The reducer that bends a robot's wrist must be tied to one tine of the forearm's fork, by a piece put in from outside that also holds the input shaft's 8 × 16 × 5 bearing. Measured outward from the tine's outer face, the reducer's ring ends at -5.5 mm, is 61 mm across and has twelve M3 threads on a 54 mm circle from 15° on; the tine has a 64 mm bore and M3 threads on a 70 mm circle at 30°, 90° to 270° in 30° steps, and 330°; the bearing sits from -2.7 to +2.3 mm and a pulley turns from +4.7 mm on. Counting angles from forward, a cover's boss, here up to 10.4 mm across, stands 36 mm ahead of the axis and its wall leaves about 38.5 mm at ±62°; torque peaks at 35 N·m, on 300 arms a year.

Ring, tine and bearing must share one axis, so spigot, ring seat and bearing seat are turned in a single chucking from 7075-T6. Holes and clearances are milled afterwards.

The 63.98 mm spigot passes the tine's bore and reaches 3 mm over the ring. It centres the ring by its 61 mm outside, with a skirt 1.5 mm thick. A 76 mm rim, 2.5 mm thick, lies on the tine.

Both screw rows are lightly loaded: 35 / 0.027 / 12 = 108 N at the ring and 35 / 0.035 / 9 = 111 N at the tine.

The hub ends 3.5 mm outside the tine, 1.2 mm short of the pulley. A 13 mm hole there leaves a lip that stops the bearing's outer ring.

A 12 mm notch clears the cover's boss, and two flats 36 mm from the axis clear its wall. The tine has no threads at these three places.

CAD program (FreeCAD, mm):

```python
"""Bearing carrier. z points outward, with the tine's outer face at z = 24; x points forward."""

import math

import FreeCAD as App
import Part
from FreeCAD import Vector

FOREARM = 420
TINE_OUT = 46


def at_angles(d, angles, x=0, y=0):
    return [(x + d / 2 * math.cos(math.radians(a)), y + d / 2 * math.sin(math.radians(a))) for a in angles]


UP = Vector(0, 0, 1)
CLEARANCE = {3: 3.4, 4: 4.5, 5: 5.5, 6: 6.6, 8: 9}
LEAD_IN = 0.4


def drilled(spots, z, d, depth):
    """Cylinders that go down from z, and start a little above it."""
    return [Part.makeCylinder(d / 2, depth + 0.2, Vector(x, y, z - depth)) for x, y in spots]


def broken(steps, size=LEAD_IN):
    """An anticlockwise (diameter, z) outline as points on the XZ plane, with every outside corner chamfered."""
    points, out = [Vector(d / 2, z, 0) for d, z in steps], []
    for a, p, b in zip(points[-1:] + points, points, points[1:] + points[:1]):
        before, after = (p - a).normalize(), (b - p).normalize()
        if before.cross(after).z > 0.5 and min((p - a).Length, (b - p).Length) > 2.2 * size:
            out += [p - before * size, p + after * size]
        else:
            out.append(p)
    return [Vector(p.x, 0, p.y) for p in out]


R5_SPLINE_D, R5_LENGTH, R5_SPLINE_PCD, R5_SPLINE_HOLES = 61, 18.5, 54, range(15, 360, 30)
SLIP = 0.02  # play of a pilot, off the shaft
EASY = 0.006  # play of an outer ring that is pushed home out of reach, in an H6 seat

J5_SPLINE_Y = -40.5
CARRIER_T = 3.5
J5_BRIM_Y = J5_SPLINE_Y + R5_LENGTH
CARRIER_D, CARRIER_SEAT, CARRIER_RIM, CARRIER_SCREWS = 64, 3, (76, 2.5), at_angles(70, (30, *range(90, 271, 30), 330))
CARRIER_FLAT, CARRIER_FLAT_ANGLE = 36, 62
SIDE_SPOT = (456, 0)

B688_OD = 16
CARRIER_Z = R5_LENGTH - CARRIER_SEAT
CARRIER_FACE = J5_BRIM_Y + TINE_OUT
CARRIER_FLOOR = CARRIER_FACE + CARRIER_T - 1.2
CARRIER_RIM_Z, CARRIER_TOP = CARRIER_FACE + CARRIER_RIM[1], CARRIER_FACE + CARRIER_T
CARRIER = [(B688_OD + EASY, R5_LENGTH), (R5_SPLINE_D, R5_LENGTH), (R5_SPLINE_D, CARRIER_Z), (CARRIER_D - SLIP, CARRIER_Z), (CARRIER_D - SLIP, CARRIER_FACE),
           (CARRIER_RIM[0], CARRIER_FACE), (CARRIER_RIM[0], CARRIER_RIM_Z), (R5_SPLINE_D, CARRIER_RIM_Z), (R5_SPLINE_D, CARRIER_TOP), (13, CARRIER_TOP),
           (13, CARRIER_FLOOR), (B688_OD + EASY, CARRIER_FLOOR)]

outline = broken(CARRIER)
piece = Part.Face(Part.makePolygon(outline + outline[:1])).revolve(Vector(0, 0, 0), UP, 360)

# notch for the cover's boss
x, r, z = SIDE_SPOT[0] - FOREARM, 12 / 2, CARRIER_FACE - 0.3
arc = Part.Arc(Vector(x, r, z), Vector(x - r, 0, z), Vector(x, -r, z)).toShape()
sides = Part.makePolygon([Vector(x, -r, z), Vector(x + 5, -r, z), Vector(x + 5, r, z), Vector(x, r, z)])
notch = Part.Face(Part.Wire([arc, *sides.Edges])).extrude(UP * (CARRIER_T + 0.3))
piece = piece.cut(notch)

# flats for the cover's wall
for side in (-1, 1):
    flat = Part.makeBox(10, 32, CARRIER_RIM[1] + 0.3, Vector(CARRIER_FLAT, -16, CARRIER_FACE - 0.3))
    flat.rotate(Vector(0, 0, 0), UP, side * CARRIER_FLAT_ANGLE)
    piece = piece.cut(flat)

# reducer screws
holes = drilled(at_angles(R5_SPLINE_PCD, R5_SPLINE_HOLES), CARRIER_TOP, CLEARANCE[3], CARRIER_TOP - R5_LENGTH + 0.3)
# tine screws
holes += drilled(CARRIER_SCREWS, CARRIER_RIM_Z, CLEARANCE[3], CARRIER_RIM[1] + 0.3)
piece = piece.cut(holes)

result = piece
Part.show(result)
```
